Six of these carry the sliding table of a bench stencil printer, which is nudged up to 5 mm either way by fine screws and must move without sticking or being oiled. Each sits in a painted steel deck, in a 16 mm hole with a flat seat 23 mm across cut 1 mm deep, which leaves 2 mm of steel below; taking the deck's top face as datum, the aluminium table's underside must run 1.5 mm above it, and under two of the holes a rib leaves only 4 mm free below the deck. One pad may take the full 100 N of the squeegee, solder paste and alcohol reach it, it should go in from above without screws or glue, and 3,600 are needed a year.

A dry, smooth slide that goes in without screws or glue suggests a plastic button. Acetal slides on aluminium without oil, stands alcohol and is springy enough to snap in. It is turned complete from bar.

The head is 22 mm across and 2.5 mm thick: 1 mm lies in the seat and 1.5 mm stands proud to carry the table. It bears on the steel between 16 and 22 mm diameter, so 100 N gives 100 / 179 = 0.56 MPa.

The 15.9 mm neck is 2.4 mm long, 0.4 more than the steel, to allow for thick sheet and paint: 3 mm sheet can run about 0.15 mm over size and the paint under the deck adds some 0.08 mm, which makes 2.23 mm. With a neck of 2.1 mm the barb could stick in the hole 0.13 mm short of catching. On sheet of true size the longer neck lets the pad rise about 0.3 mm, but the table's weight keeps it down in its seat. Below the neck a barb of 16.6 mm catches under the deck. The barb tapers to 15.6 mm at its tip, so it finds the hole by itself. A 14 mm bore right through leaves a thin ring that can squeeze in by the 0.6 mm needed; a solid plug would have to be crushed. The barb is only 1.5 mm long and ends 1.9 mm below the deck, so it stays clear of the ribs.

The model, in CadQuery:

```python
"""Slide pad; z = 0 is the floor of its seat, 1 mm below the deck's top face, and z points up."""

import cadquery as cq

EDGE = 0.5  # usual chamfer
SHEET = 3
PAD_D, PAD_T, PAD_BORE, PAD_NECK_D, BARB_D, BARB_L = 22, 2.5, 14, 15.9, 16.6, 1.5
PAD_SEAT_DEPTH = 1
PAD_NECK_L = SHEET - PAD_SEAT_DEPTH + 0.4  # the steel under the seat, and 0.4 for thick sheet and paint

pad = (
    cq.Workplane("XZ")
    .polyline(
        [
            (PAD_BORE / 2, PAD_T),
            (PAD_D / 2, PAD_T),
            (PAD_D / 2, 0),
            (PAD_NECK_D / 2, 0),
            (PAD_NECK_D / 2, -PAD_NECK_L),
            (BARB_D / 2, -PAD_NECK_L),
            (BARB_D / 2 - EDGE, -PAD_NECK_L - BARB_L),
            (PAD_BORE / 2, -PAD_NECK_L - BARB_L),
        ]
    )
    .close()
    .revolve(360, (0, 0, 0), (0, 1, 0))
)

result = pad
```
